A suspension damper on an outdoor robot turns on a sleeve at each end, by 5° at the top and 18° at the bottom. An M10 bolt clamps the sleeve between two steel plates.

- Plates: 24.4 mm apart as welded, 4.8 mm thick, bare steel at the pivot. They may be drawn together by up to half a millimetre.
- Damper eye: 23.6 mm wide with a 16.0 mm plain bore in the steel. It must stay free to turn when the bolt is tight.
- Bolt torque: 30 N m, about 15 kN of clamping force.
- Damper force: up to 6.4 kN across the axis.
- Water and mud reach the pivot, and nobody greases it.
- The sleeve has to slide in by hand during assembly.
- 720 are needed each year.

The sleeve has two jobs that pull apart: it must be tight between the plates and leave the eye loose. Its length settles both. At 24.0 mm it slides into the 24.4 mm gap, the bolt then draws the plates onto it, and the 23.6 mm eye keeps 0.4 mm of end play.

Rust would wear out an ungreased bore, so I choose 304 stainless. That protects only the sleeve: the eye's own steel bore can still rust, then wear or seize. Before the dampers are ordered, their eyes must be changed to an 18 mm bore with a 16 x 18 mm polymer liner; the sleeve stays as drawn. Drawn 5/8 inch tube, 15.875 mm, already runs in the 16 mm bore with 0.125 mm of play, and its outside needs no machining. Only the ends are faced and chamfered.

The 10.3 mm bore passes the bolt with little room to shift. The outer chamfer is 0.5 mm, to enter the eye. The inner one is only 0.2 mm, because the end face carries the clamping force. It measures 14.9 mm outside and 10.7 mm inside, 84 mm², so 15 kN gives 179 MPa. That is below the 205 MPa at which even annealed 304 yields.

The model, in build123d:

```python
"""Damper sleeve."""

from build123d import *

LEAD_IN = 0.5  # chamfer on the outer edge of each end
SLEEVE = 25.4 * 5 / 8
SLEEVE_BORE = 10.3
DAMPER_SPAN = 24.4
LUG_PLAY = 0.4
SLEEVE_MOUTH = 0.2
DAMPER_SLEEVE = DAMPER_SPAN - LUG_PLAY


def outline(points, plane=Plane.XY, radius=0):
    with BuildSketch(plane) as sketch:
        Polygon(*points, align=None)
        if radius:
            fillet(sketch.vertices(), radius)
    return sketch.sketch


def turned(profile, mode=Mode.ADD):
    """Revolves (diameter, z) points about z."""
    revolve(outline([(d / 2, z) for d, z in profile], Plane.XZ), Axis.Z, mode=mode)


outer = SLEEVE
bore = SLEEVE_BORE
length = DAMPER_SLEEVE
mouth = SLEEVE_MOUTH

h, lead = length / 2, LEAD_IN
with BuildPart() as part:
    turned([(bore + 2 * mouth, -h), (outer - 2 * lead, -h), (outer, lead - h), (outer, h - lead), (outer - 2 * lead, h),
            (bore + 2 * mouth, h), (bore, h - mouth), (bore, mouth - h)])

result = part.part
```
